On the motor shaft of a robot joint, a spacer sits between a ball bearing and a brake wheel. From the bearing's face, the shaft is 25.01 mm in diameter for 7.2 mm and then steps down to 24 mm. The wheel, with a 24.2 mm bore, must run 7.5 mm from that face. A spring presses it on the spacer with up to 830 N, and it slips at about 4.9 N m in a sudden stop. The bearing's inner ring is 28.8 mm outside, and its outer ring must not be touched. The shaft turns at up to 3,000 rpm; 150 spacers a year.

The wheel has to rub on something that is fixed to the shaft, and the same ring can hold the bearing against its shoulder. I turn it from 304 bar and part it off at 7.5 mm. That is 0.3 mm more than the length of the 25 mm seat, so the wheel bears on the ring and never on the shaft's step.

The outside is 28.8 mm, equal to the bearing's inner ring: the widest rubbing face that stays off the outer ring. Its end face has about 157 mm², so 830 N gives 5.3 N/mm².

The bore is 25.08 mm. The gap of 0.035 mm all round takes retaining compound, which keeps the ring from creeping when the wheel slips. Even if it carried the full 4.9 N m, the bond would see only 0.7 N/mm².

The model, in CadQuery:

```python
"""Big brake sleeve."""

import cadquery as cq

DECK_OVER_BEARING = 3.5
STAR_Z = 4  # brake star wheel above the deck
JOURNAL = 25
INNER_D = 28.8


def brake_sleeve(journal, inner_d):
    """The disc spring presses the star wheel on this sleeve, and the sleeve holds the bearing against the shaft's shoulder."""
    return (
        cq.Workplane("XY")
        .circle(inner_d / 2)
        .circle(journal / 2 + 0.04)
        .extrude(DECK_OVER_BEARING + STAR_Z)
    )


result = brake_sleeve(JOURNAL, INNER_D)
```
